I need the moving half of the detent that holds a folding rotor arm open or folded. Heights are z on the hinge axis.

The part slides up and down in the arm and must turn with it. The arm's bore is 9.6 mm at its mouth and widens slightly upward, with two opposite keyways 2.44 mm wide and 11.7 mm across. A 3 mm pin runs through the middle.

Below is a fixed seat with its top at z -3.4. Two notches cross it, 108° apart, 1.3 mm deep, with 45° flanks and a bottom 0.6 mm wide. On the open stop the notch lies 5° further on, so the detent keeps pressing the arm home.

Above is a spring, 5.2 mm inside, whose upper end is at z 7.0. At 7.9 mm long it gives 37 N.

Users fold the arm by hand, dry, for years. Quantity: 240,000 a year.

Acetal slides dry against a plastic seat and wears slowly, and injection moulding gives the whole shape in one shot.

The body is a disc 9.2 mm across and 2 mm thick. Two keys, 2.4 mm wide and 11.6 mm across, turn it with the arm. Its upper face is at z -0.9, which sets the spring to 7.9 mm. A 5 mm spigot keeps the spring centred, and the bore is 3.15 mm for the pin.

Underneath, a ridge with 45° flanks and a 0.6 mm crest fits the notches. It is cut away round the pin and works out to a radius of 4.5 mm. Because the notch lies 5° past the stop, the ridge rests 4.5 × sin 5° = 0.4 mm up its flank. There it presses the arm home with about 37 × 4.5 = 0.17 N·m before friction. To let go it climbs the other 0.9 mm.

The gate is on the spigot's free end, away from every sliding face.

CAD program (FreeCAD, mm):

```python
"""Cam."""

import math
import FreeCAD as App
import Part
from FreeCAD import Vector

WALL = 1.2
DRAFT = 0.75
LEAD_IN = 0.3
ARM_UP = 8.2
PIN_D = 3
CAM_BORE = 9.6
SEAT_TOP = -3.4
CAM_DEPTH, CAM_FLANK, RIDGE_R = 1.3, 45, 4.5
OPEN_LEAD = 5  # each notch lies at least so far beyond the arm's stop, and the cam presses the arm onto it
CAM_RIDE = RIDGE_R * math.sin(math.radians(OPEN_LEAD)) * math.tan(math.radians(CAM_FLANK))
CAM_FACE = SEAT_TOP + CAM_RIDE + 0.1
CAM_KEY_L, CAM_KEY_W = 11.6, 2.4
HINGE_SPRING = dict(wire=1, outer=7.2, active_coils=3.5, free_length=11.4, fitted_length=7.9)
SPRING_Z = ARM_UP - WALL - HINGE_SPRING["fitted_length"]


def slope(degrees):
    return math.tan(math.radians(degrees))


def post(d, z0, z1, draft=DRAFT):
    """A round boss or hole of diameter d at z0, drawn in by the draft on its way to z1."""
    high = z1 - z0
    if not draft:
        return Part.makeCylinder(d / 2, high, Vector(0, 0, z0))
    return Part.makeCone(d / 2, d / 2 - high * slope(draft), high, Vector(0, 0, z0))


def turned(profile):
    """A solid of revolution about z through corners (radius, z)."""
    points = [Vector(x, 0, z) for x, z in profile]
    face = Part.Face(Part.makePolygon(points + points[:1]))
    return face.revolve(Vector(0, 0, 0), Vector(0, 0, 1), 360)


def cam_ridge(z, tip, length):
    """A ridge across the cam, or the notch that takes it; z is its root."""
    half = tip + (CAM_DEPTH + 0.3) / slope(CAM_FLANK)
    corners = [(-half, z + 0.3), (half, z + 0.3), (tip, z - CAM_DEPTH), (-tip, z - CAM_DEPTH)]
    points = [Vector(-length / 2, y, h) for y, h in corners]
    return Part.Face(Part.makePolygon(points + points[:1])).extrude(Vector(length, 0, 0))


r = CAM_BORE / 2 - 0.2
disc = turned([(0, CAM_FACE), (r, CAM_FACE), (r, SPRING_Z - LEAD_IN), (r - LEAD_IN, SPRING_Z), (0, SPRING_Z)])
ridge = cam_ridge(SEAT_TOP + CAM_RIDE, 0.3, 12).common(post(2 * RIDGE_R, -8, 0, 0)).cut(post(5.4, -8, 0, 0))

key = Part.makeBox(CAM_KEY_W, CAM_KEY_L, SPRING_Z - CAM_FACE, Vector(-CAM_KEY_W / 2, -CAM_KEY_L / 2, CAM_FACE))
key = key.makeChamfer(LEAD_IN, [e for e in key.Edges if abs(e.CenterOfMass.z - SPRING_Z) < 1e-6])

cam = disc.multiFuse([ridge, key, post(5, SPRING_Z, SPRING_Z + 2.5)])
cam = cam.cut(post(PIN_D + 0.15, -8, 8, 0)).removeSplitter()

result = cam
Part.show(result)
```
